Spacer for the mast of a toy truck: the same piece is used twice, once lying flat near the top and once standing upright halfway down.

- It holds two parallel plates, 3 mm thick, with their facing sides 19.5 mm apart.
- Each plate has a through slot 9.5 × 3 mm for it, in line with the other.
- At the upper place the plates are 24 mm wide and the slot's centre is 12 mm from either edge. At the lower place they are 14 mm wide and the slot is in the middle.
- A knock of 10 N can strike the upper tie in the middle of its edge, in its own plane.
- Children push it in by hand; it must stay in without glue.
- Indoor use. 40,000 a year.

A flat piece of 3 mm plywood fits the slots as it is, and the laser cuts tabs and slits in one go.

The body is 19.5 mm long, so its shoulders set the distance between the plates. It is 14 mm wide, which leaves a 2.25 mm shoulder beside each end of the 9.5 mm tabs and stays within the upper plates' width. A knock of 10 N at mid-length bends it with 10 × 19.5 / 4 = 49 N mm, only 0.5 MPa in its own plane.

Holding without glue is the harder task. Slits 4.5 mm deep turn both ends of each tab into spring fingers about 2 mm thick. Together they are 0.15 mm longer than the slot at their crowns, and fall back toward the root so that nothing is forced at the shoulder. The piece is symmetrical, so it cannot be put in the wrong way round.

The model, in FreeCAD:

```python
"""Mast tie."""

import FreeCAD as App
import Part
from FreeCAD import Vector

T = 3  # sheet thickness, and width of every slot; set to each batch of sheet as measured
SHORT_TAB = 9.5
TAB_PRESS = 0.15  # over its crowns a tab is this much longer than its slot, +-0.05 with the kerf set to each batch
TAB_LEAD, TAB_LEAD_L = 0.3, 1  # lead-in from tip to crown, 17 degrees
TAB_WAIST = 0.5  # from crown to root a finger falls back, clear of the slot's wall
FINGER = 2.3  # from the end of a tab to its relief slit
SLIT = 0.4
SLIT_DEPTH = 4.5
MAST_W = 14
SLOT_PITCH = 7.5
MAST_Y = 1.5 * SLOT_PITCH  # half the distance between the middles of the two mast plates


def crown_arc(crown, end):
    """An arc from a finger's crown, where it runs along y, to end."""
    dx, dy = crown.x - end.x, crown.y - end.y
    radius = (dx**2 + dy**2) / (2 * dx)  # negative where the centre is on the +x side
    center = crown - Vector(radius, 0, 0)
    middle = (crown - center) + (end - center)
    middle.normalize()
    return Part.Arc(crown, center + middle * abs(radius), end).toShape()


def finger_flank(crown_x, outward):
    """A finger's working edge, from its root on y = 0 over its crown to its tip; it bulges toward outward (+1 or -1)."""
    crown = Vector(crown_x, T - TAB_LEAD_L, 0)
    root = Vector(crown_x - outward * TAB_WAIST, 0, 0)
    tip = Vector(crown_x - outward * TAB_LEAD, T, 0)
    return [crown_arc(crown, root), crown_arc(crown, tip)]


def spring_tab(length):
    """A tab that stands toward +y on an edge, and the slits that let its fingers spring."""
    crown_x = length / 2 + TAB_PRESS / 2
    root_x = crown_x - TAB_WAIST
    tip_x = crown_x - TAB_LEAD
    edges = [
        Part.makeLine(Vector(-root_x, 0, 0), Vector(root_x, 0, 0)),
        *finger_flank(crown_x, 1),
        Part.makeLine(Vector(tip_x, T, 0), Vector(-tip_x, T, 0)),
        *reversed(finger_flank(-crown_x, -1)),
    ]
    face = Part.Face(Part.Wire(edges))
    tab = face.extrude(Vector(0, 0, T))
    slits = [
        Part.makeBox(SLIT, SLIT_DEPTH, T, Vector(side * (length / 2 - FINGER) - SLIT / 2, T - SLIT_DEPTH, 0))
        for side in (-1, 1)
    ]
    return tab, Part.makeCompound(slits)


def add_tabs(body, length, *places):
    """Spring tabs on the body; a place is (x, y, the angle in which the tab points)."""
    tab, slits = spring_tab(length)
    for x, y, angle in places:
        place = App.Placement(Vector(x, y, 0), App.Rotation(Vector(0, 0, 1), angle - 90)).toMatrix()
        body = body.fuse(tab.transformed(place)).cut(slits.transformed(place))
    return body.removeSplitter()


def cross_piece(length, height, tab):
    """A rectangle with a spring tab at each end."""
    body = Part.makeBox(length, height, T, Vector(-length / 2, -height / 2, 0))
    return add_tabs(body, tab, (length / 2, 0, 0), (-length / 2, 0, 180))


result = cross_piece(2 * MAST_Y - T, MAST_W, SHORT_TAB)
Part.show(result)
```
